Coolant must not pass between a gripper's body and its bottom plate, which is screwed down metal to metal. The seal lies in a closed groove in the body, 3.5 mm wide and 1.15 mm deep; the groove's outer edge is 57.4 x 24.4 mm with R9.2 corners and its inner edge 50.4 x 17.4 mm with R5.7, both about the same centre. It meets mineral grease inside, must work with sheet that varies by 0.2 mm either way in thickness, and is replaced at each service, besides the 600 needed a year for new grippers.

Since the plate seats on metal, the groove alone sets the squeeze. Nitrile stands both the grease and the coolant. A flat ring comes out of sheet in one stroke of a steel-rule die, which is cheap enough for 600 a year and spares.

Sheet of 1.5 mm in a groove of 1.15 mm is squeezed 23%. At 1.3 mm it is still squeezed 12%, and at 1.7 mm 32%.

Rubber changes shape but not volume, so the band must leave room. At 2.1 mm wide it fills 78% of the groove, and 89% with the thickest sheet. A wider band of 2.5 mm would need 106% there and hold the plate off its seat.

The ring is 56 x 23 mm outside and 51.8 x 18.8 mm inside, 0.7 mm from each groove wall.

The part in CadQuery (millimetres):

```python
"""Gasket."""

import cadquery as cq

RIB_X = 19.5
CORE_W = 15
GUIDE_R = 4.5
GUIDE_L = 2 * (RIB_X + GUIDE_R)
GLAND_LAND = 1.2
GLAND_W = 3.5
GASKET_W, GASKET_T = 2.1, 1.5
SIDES = (1, -1)


def band(width):
    """Length, width and corner radius of the outer and the inner edge of a band along the gasket's groove."""
    offsets = [GLAND_LAND + (GLAND_W + i * width) / 2 for i in SIDES]
    return [(GUIDE_L + 2 * offset, CORE_W + 2 * offset, GUIDE_R + offset) for offset in offsets]


def rounded_plate(length, width, radius):
    return cq.Workplane("XY").rect(length, width).extrude(GASKET_T).edges("|Z").fillet(radius)


outer, inner = band(GASKET_W)
gasket = rounded_plate(*outer).cut(rounded_plate(*inner))

result = gasket
```
